Between the last hinge of a reading lamp and its head sits a short connecting piece that also lets the wires through. Datum: outer face of the head's closed end, z = 0, z into the head.

- Hinge side: a brass socket, 14.25 mm bore, from z = -20 to 0, with a flat floor.
- Head side: a 1.5 mm brass end wall with a 5 mm brass disc behind it, both bored 14.25 mm and ending at z = 6.5.
- A cord grip with an M8x1 thread, 10 mm long, is screwed in from the head side and seats on z = 6.5.
- A sleeve of 4.5 mm passes through and must not be cut by any edge.
- A hand on the lamp can pull with 40 N, 222 mm beyond the datum.

2,000 are needed a year. The part is hidden once assembled.

Three bores of one size and a wire through the middle call for a plain tube. It is 14 mm outside, which leaves 0.125 mm all round for silver brazing in socket, end wall and disc. Its length of 26.5 mm runs from the socket's floor to the disc's face, so it locates itself and the cord grip seats flush.

The head end is drilled and tapped M8x1, and the rest is opened to an 8 mm bore, which leaves the sleeve ample room. Walls of 3 mm give a section modulus of 241 mm³, so the hand's 40 × 222 = 8,900 N·mm makes 37 MPa, well below the 125 or so that brass keeps after brazing.

I turn it from C360 bar, which cuts and taps cleanly. The outer ends have 0.3 mm chamfers to enter the bores, and the bore's edges 0.5 mm for the wires.

CAD program (CadQuery, mm):

```python
"""Neck nipple. From the head knuckle's socket through neck and disc; its upper end is tapped for the cord grip.
z = 0 here is the socket's floor, which is z = -20 in the brief."""

import cadquery as cq

LEAD, EDGE = 0.3, 0.5  # chamfers: on ends that enter a hole, and on edges that the wires pass
ARM_D = 14
ARM_BORE = 8
SOCKET_L = 20
NECK_T = 1.5
DISC_T = 5
NIPPLE_L = SOCKET_L + NECK_T + DISC_T

result = (
    cq.Workplane("XY")
    .circle(ARM_D / 2)
    .circle(ARM_BORE / 2)
    .extrude(NIPPLE_L)
    .edges(cq.selectors.RadiusNthSelector(-1))
    .chamfer(LEAD)
    .edges(cq.selectors.RadiusNthSelector(0))
    .chamfer(EDGE)
)
```
